Design the arm that joins one motor to the body of a six-rotor drone. Distances run from the drone's centre and heights from the floor. The root fits between two plates at 3 and 33 mm height. M2.5 screws enter from above at 88.5 mm and from below at 97.5 mm, each pair 7.5 mm either side of the axis.

The motor's axis is at 225 mm and its face at 22 mm height. Its M3 holes lie on crossed pairs 16 and 19 mm apart, at 45 degrees to the arm, and a 6 mm clip projects below the face. A speed controller, 45 x 25 x 9 mm, is tied underneath around 143 mm, clear of the floor. Three connectors, together 17 mm wide, are stowed near 190 mm, and wires pass through the root. The arm also stands on the floor. Thrust is 5 N upward; 18,000 are needed a year.

At 18,000 a year a mould pays, and it lets one piece be beam, motor mount, cable tray and foot. I choose PA6-GF30 for stiffness and toughness.

Two 2.4 mm rails carry the load, tied by a root wall and two cross ribs. Recesses thin them to about 1.4 mm in places. At 106 mm they are 23.8 mm high, so thrust gives 5 x 119 / (2 x 1.4 x 23.8² / 6) = 2.3 MPa. Landings matter more and need testing.

The rails' straight underside seats the speed controller. At connector height they stand 17.7 mm apart, enough for the 17 mm row. The 3.5 mm pad has slots that span both screw spacings and a 9.2 mm hole for the clip. Bosses of 7 mm take heat-set inserts, which survive repeated screwing better than threads in nylon.

Outside, the draft reverses along a zigzag band, which hides the parting line. All openings face up or down, so the mould needs no side cores.

CAD program (CadQuery, mm):

```python
"""Arm."""

from math import cos, radians, sin, sqrt, tan
import cadquery as cq

ROTOR_R = 225
DRAFT = 1
LEAN = tan(radians(DRAFT))
PLATE_T = 1.6
LOWER_Z = 1.4  # the heads of the lower screws stand on the floor, level with the feet
ROOT_Z = LOWER_Z + PLATE_T
TOP_Z = ROOT_Z + 30
PAD_Z = TOP_Z - 11
UPPER_SCREW_R = 88.5
SCREW_Y = 7.5
LOWER_SCREW_R = 97.5
ARM_HALF, RAIL_T = 12.4, 2.4
ARM_ROOT_X, ARM_CROWN_X, ARM_NECK_X = 86.5, 128, 212
PAD_D, PAD_T, PAD_HOLE = 28, 3.5, 9
SEAT = ((120, 11.2), (160, 13.4))  # the straight stretch under the rails, where the speed controller lies
RAIL_UNDERSIDE = ((ARM_ROOT_X, TOP_Z + 2), (ARM_ROOT_X + 0.7, 23), (93.5, 10), (94, ROOT_Z), (101.5, ROOT_Z), (103, 7.5), (106, 9.2), *SEAT,
                  (180, 12.2), (209.5, 9.5), (213.5, 0), (219, 0), (223, 12), (228, PAD_Z - PAD_T))
BAND_DEPTH, BAND_BEVEL = 0.8, 66  # the zigzag band stands proud of the fields above and below it
UPPER_FIELDS = (((85, 36), (95.5, 13), (109, 36)), ((109.5, 36), (129, 11.5), (171, 34)), ((166, 34), (186, 12.5), (209, 27)))
LOWER_FIELDS = (((98.5, 0), (110.5, 23), (130, 0)), ((116, 0), (164, 24), (188, 0)))
FOOT_FIELD = ((202, -1), (216.5, PAD_Z - PAD_T), (230, PAD_Z - PAD_T), (230, -1))  # here the rail narrows downward
RIB_X, RIB_T, RIB_DEPTH, RIB_LEG, RIB_FOOT_Z = (131, 173), 2.8, 7, 2.2, 13
BOSS_D = 7
BOSS_H = 8.5
INSERT_HOLE_L = 6.5
INSERT_HOLE_D = 3.5
KNURL_D = 3.9
ROOT_WALL_X, ROOT_WALL_T, ROOT_WALL_Z, ROOT_NOTCH_W, ROOT_NOTCH_Z = 89, 2.4, 21, 6.5, 25
PILASTER_Y, SHUT_OFF = 8.2, 3
BAY_END_X, BAY_END_ROUND = 211.5, 8
MOTOR_PITCHES = (16, 19)
MOTOR_TURN = 45
MOTOR_SLOT_W = 3.2
POCKET_R, POCKET_W, POCKET_ARC, POCKET_DEPTH = 9, 3.2, 20, 1.8
CORNER_POCKET = ((210.5, 10), (213.2, 6.5), (216.5, 10))


def rail_top(x):
    """Height of the arm's back: level at the root, then an arc down to the pad."""
    run, drop = ARM_NECK_X - ARM_CROWN_X, TOP_Z - PAD_Z
    radius = (run ** 2 + drop ** 2) / (2 * drop)
    return TOP_Z - radius + sqrt(radius ** 2 - min(max(x - ARM_CROWN_X, 0), run) ** 2)


def rail_plane(half_width, lean):
    """A plane along the rail on the -Y side, which leans in with height."""
    return cq.Plane(origin=(0, -half_width, 0), xDir=(1, 0, 0), normal=(0, -1, lean))


def root_notch():
    """Section of the cable notch between the upper bosses."""
    return [(-ROOT_NOTCH_W / 2 + 0.5, ROOT_NOTCH_Z), (ROOT_NOTCH_W / 2 - 0.5, ROOT_NOTCH_Z), (ROOT_NOTCH_W / 2 + 0.2, TOP_Z + 3), (-ROOT_NOTCH_W / 2 - 0.2, TOP_Z + 3)]


def pilaster_outline():
    """Side view of the pilaster that stands on each lower boss."""
    z, grow = ROOT_Z + BOSS_H, (TOP_Z + 2 - ROOT_Z - BOSS_H) * tan(radians(SHUT_OFF))
    half = BOSS_D / 2 + 0.1
    return [(LOWER_SCREW_R - half, z), (LOWER_SCREW_R + half, z), (LOWER_SCREW_R + half + grow, TOP_Z + 2), (LOWER_SCREW_R - half - grow, TOP_Z + 2)]


def prism(plane, points, length, taper=0):
    """A polygon on a plane, extruded."""
    return cq.Workplane(plane).polyline(points).close().extrude(length, taper=taper)


def make_arm():
    inner, high, tip = ARM_HALF - RAIL_T, TOP_Z + 2, ROTOR_R + PAD_D

    # the rail on the -Y side, and its zigzag band
    arm = prism("XZ", [*RAIL_UNDERSIDE, (RAIL_UNDERSIDE[-1][0], high)], ARM_HALF + 1)
    arm = arm.intersect(prism("YZ", [(-ARM_HALF, 0), (-inner, 0), (high * LEAN - inner, high), (high * LEAN - ARM_HALF, high)], tip))
    for field in UPPER_FIELDS:
        backing = [(max(x, ARM_ROOT_X + 3), z) for x, z in field]
        arm = arm.union(prism(rail_plane(inner + 0.1, LEAN), backing, -BAND_DEPTH - 0.1, BAND_BEVEL))
        arm = arm.cut(prism(rail_plane(ARM_HALF + 0.1, LEAN), list(field), -BAND_DEPTH - 0.1, BAND_BEVEL))
    for field in LOWER_FIELDS:
        recess = rail_plane(ARM_HALF - 2 * field[1][1] * LEAN + 0.3, -LEAN)
        arm = arm.cut(prism(recess, list(field), -BAND_DEPTH, BAND_BEVEL))
        arm = arm.cut(prism(recess, list(field), 1))
    arm = arm.cut(prism(rail_plane(ARM_HALF - 2 * FOOT_FIELD[1][1] * LEAN + 0.02, -LEAN), list(FOOT_FIELD), 1))

    # bosses for the inserts, tied to the rail
    for x, z, start in ((UPPER_SCREW_R, TOP_Z, ARM_ROOT_X + 1), (LOWER_SCREW_R, ROOT_Z + BOSS_H, LOWER_SCREW_R - 3.2)):
        boss = cq.Workplane("XY", origin=(x, -SCREW_Y, z)).circle(BOSS_D / 2).extrude(-BOSS_H, taper=DRAFT)
        tie = (
            cq.Workplane("XY", origin=(start, -SCREW_Y - 3.2, z))
            .rect(x + 3.2 - start, 3.2, centered=False)
            .extrude(-BOSS_H, taper=DRAFT)
        )
        arm = arm.union(boss).union(tie)
    pilaster = prism("XZ", pilaster_outline(), inner + 0.3).intersect(
        prism("YZ", [(-inner - 0.3, 0), (-PILASTER_Y, 0), (-PILASTER_Y - high * LEAN, high), (-inner - 0.3, high)], tip)
    )
    arm = arm.union(pilaster)
    arm = arm.union(arm.mirror("XZ"))

    # root wall and cross ribs
    wall = (
        cq.Workplane("XY", origin=(ROOT_WALL_X, 0, high))
        .rect(ROOT_WALL_T, 2 * inner + 1)
        .extrude(ROOT_WALL_Z - high, taper=DRAFT)
    )
    notch = prism("YZ", root_notch(), tip).edges("|X and <Z").fillet(2)
    arm = arm.union(wall.cut(notch))
    for x in RIB_X:
        arch_z = rail_top(x) - RIB_DEPTH
        rib = (
            cq.Workplane("XY", origin=(x, 0, high))
            .rect(RIB_T + 0.2, 2 * inner + 1.6)
            .extrude(RIB_FOOT_Z - high, taper=DRAFT)
        )
        arch = prism("YZ", [(-inner + 1, 0), (inner - 1, 0), (inner - RIB_LEG - 0.6, arch_z), (RIB_LEG + 0.6 - inner, arch_z)], tip)
        arm = arm.union(rib.cut(arch.edges("|X and >Z").fillet(2)))

    # motor pad, and the web that rounds off the outer bay
    pad = cq.Workplane("XY", origin=(ROTOR_R, 0, PAD_Z - PAD_T)).circle(PAD_D / 2).extrude(PAD_T, taper=DRAFT)
    web = cq.Workplane("XY", origin=(BAY_END_X - BAY_END_ROUND + 1, 0, PAD_Z - PAD_T)).box(
        ROTOR_R - BAY_END_X + BAY_END_ROUND - 1, 2 * inner + 1, 2 * PAD_T, centered=(False, True, False)
    )
    bay = (
        cq.Workplane("XY", origin=(BAY_END_X - 20, 0, PAD_Z + PAD_T + 1))
        .placeSketch(cq.Sketch().rect(40, 2 * inner - 0.1).vertices().fillet(BAY_END_ROUND))
        .extrude(-2 * PAD_T - 2, taper=DRAFT)
    )
    arm = arm.union(pad).union(web.cut(bay))

    # the back
    back = (
        cq.Workplane("XZ")
        .moveTo(ARM_NECK_X, PAD_Z)
        .lineTo(tip, PAD_Z)
        .lineTo(tip, high + 1)
        .lineTo(0, high + 1)
        .lineTo(0, TOP_Z)
        .lineTo(ARM_CROWN_X, TOP_Z)
        .tangentArcPoint((ARM_NECK_X, PAD_Z), relative=False)
        .close()
        .extrude(PAD_D, both=True)
    )
    arm = arm.cut(back)

    # openings and pockets of the pad
    pad_top = (ROTOR_R, 0, PAD_Z)
    openings = (
        cq.Workplane("XY", origin=pad_top)
        .circle(PAD_HOLE / 2 + 0.1)
        .polarArray(sum(MOTOR_PITCHES) / 4, MOTOR_TURN, 360, 4)
        .slot2D((MOTOR_PITCHES[1] - MOTOR_PITCHES[0]) / 2 + MOTOR_SLOT_W + 0.1, MOTOR_SLOT_W + 0.1)
        .extrude(-PAD_T, taper=DRAFT)
    )
    arm = arm.cut(openings)
    near, far = POCKET_R - POCKET_W / 2, POCKET_R + POCKET_W / 2
    c, s = cos(radians(POCKET_ARC / 2)), sin(radians(POCKET_ARC / 2))
    pocket = (
        cq.Workplane("XY", origin=pad_top)
        .moveTo(near * c, -near * s)
        .threePointArc((near, 0), (near * c, near * s))
        .tangentArcPoint((far * c, far * s), relative=False)
        .threePointArc((far, 0), (far * c, -far * s))
        .tangentArcPoint((near * c, -near * s), relative=False)
        .close()
        .extrude(-POCKET_DEPTH)
    )
    for turn in (0, 90, 180, 270):
        arm = arm.cut(pocket.rotate((ROTOR_R, 0, 0), (ROTOR_R, 0, 1), turn))
    corner_pocket = (
        cq.Workplane("XY", origin=(0, 0, PAD_Z - 1))
        .polyline(list(CORNER_POCKET))
        .close()
        .extrude(3)
        .edges("|Z")
        .fillet(0.6)
    )
    arm = arm.cut(corner_pocket).cut(corner_pocket.mirror("XZ"))

    # holes for the heat-set inserts, with a lead-in
    for x, z, facing in ((UPPER_SCREW_R, TOP_Z, 1), (LOWER_SCREW_R, ROOT_Z, -1)):
        arm = (
            arm.copyWorkplane(cq.Workplane(cq.Plane(origin=(x, 0, z), xDir=(1, 0, 0), normal=(0, 0, facing))))
            .pushPoints([(0, -SCREW_Y), (0, SCREW_Y)])
            .cskHole(INSERT_HOLE_D, KNURL_D, 60, INSERT_HOLE_L)
        )
    return arm


result = make_arm()
```
